Under a shuttle's chassis hangs a turntable for a 200 kg shelf, and it needs a base plate. With the turn axis as datum, four 20 mm rods come down from the chassis at ±95 and ±62 mm and are bolted on with M10 screws. A crossed roller ring, 165 mm outside and 22 mm high, lies on top with ten M5 screws on a 148 mm circle; a 112 mm hub turns below and through it. The turning motor stands on top, 115 mm to one side, its shaft down: pilot 50 mm, four M5 on 70 mm. Two M8 x 1 sensors look down at 135 and 172 mm on the other side. A sheet housing hangs 25 mm below the plate on four M5 posts at ±160 and ±55 mm. The shelf tilts the ring with up to 350 N m, and clamping pushes it up with 2 kN. One per shuttle, 100 a year.

Gear mesh and rod alignment depend on how these seats lie to each other, so they are all milled in one holding, from above, in a laser-cut blank of 6061-T6.

The plate is 20 mm thick and 370 x 180 mm, with its corners cut back outside the rods. Tilt pulls on the rods with 350 N m / 0.124 m / 2 = 1.4 kN each. Every rod stands in a seat 4 mm deep, which locates it, so the M10 screw takes only the pull.

The ring lies in a recess 3 mm deep. Inside it a 134 mm opening clears the hub by 11 mm all round and leaves a ledge for the ring's screws. The motor's pilot bore goes right through for its shaft, with 7.5 mm of metal between it and the recess. Four M5 holes near the ends carry the housing below.

The model, in CadQuery:

```python
"""Turn plate. Hangs from the deck on the guide rods and carries the slewing ring and the turn motor.."""

import math
import cadquery as cq

CLEAR = {3: 3.4, 4: 4.5, 5: 5.5, 6: 6.6, 8: 9, 10: 11}
LEAD_IN = 0.5  # chamfer at the mouths of the recess, the pilot bore and the rod seats
MOTOR_PILOT = 50
MOTOR_PCD = 70
MODULE = 2
PINION_TEETH = 37
ROD_D, ROD_X, ROD_Y, ROD_SEAT = 20, 95, 62, 4
GEAR_TEETH = 78
TURN_SPAN = MODULE * (GEAR_TEETH + PINION_TEETH) / 2
RING_D = 165
RING_PCO = 148
RING_HOLES = 10
RING_SINK = 3
TURN_PLATE_L, TURN_PLATE_W, TURN_PLATE_T = 370, 180, 20
HOME_X = 135
SHELF_SENSOR_X = 172
POD_POST_AT = (160, 55)


def both_sides(points):
    """An outline from its right half, given from the bottom up."""
    return [*points, *[(-u, v) for u, v in points[::-1]]]


t = TURN_PLATE_T
x, y = TURN_PLATE_L / 2, TURN_PLATE_W / 2
motor_square = MOTOR_PCD / math.sqrt(2)

plate = (
    cq.Workplane("XY")
    .polyline(both_sides([(ROD_X + 20, -y), (x, 22 - y), (x, y - 22), (ROD_X + 20, y)]))
    .close()
    .extrude(t)
    .edges("|Z")
    .fillet(10)
)

# slewing ring recess, motor pilot and rod seats, with their lead-ins
plate = (
    plate.faces(">Z")
    .workplane()
    .pushPoints([(0, 0)])
    .cboreHole(RING_PCO - 14, RING_D, RING_SINK)
    .pushPoints([(-TURN_SPAN, 0)])
    .hole(MOTOR_PILOT)
    .rarray(2 * ROD_X, 2 * ROD_Y, 2, 2)
    .cboreHole(CLEAR[10], ROD_D, ROD_SEAT)
    .faces(">Z")
    .edges()
    .filter(lambda e: e.IsClosed())
    .chamfer(LEAD_IN)
)

# screw and sensor holes
plate = (
    plate.faces(">Z")
    .workplane()
    .polarArray(RING_PCO / 2, 0, 360, RING_HOLES)
    .hole(5)
    .moveTo(-TURN_SPAN, 0)
    .rect(motor_square, motor_square, forConstruction=True)
    .vertices()
    .hole(5)
    .rarray(2 * POD_POST_AT[0], 2 * POD_POST_AT[1], 2, 2)
    .hole(5)
    .pushPoints([(HOME_X, 0), (SHELF_SENSOR_X, 0)])
    .hole(8)
)

result = plate
```
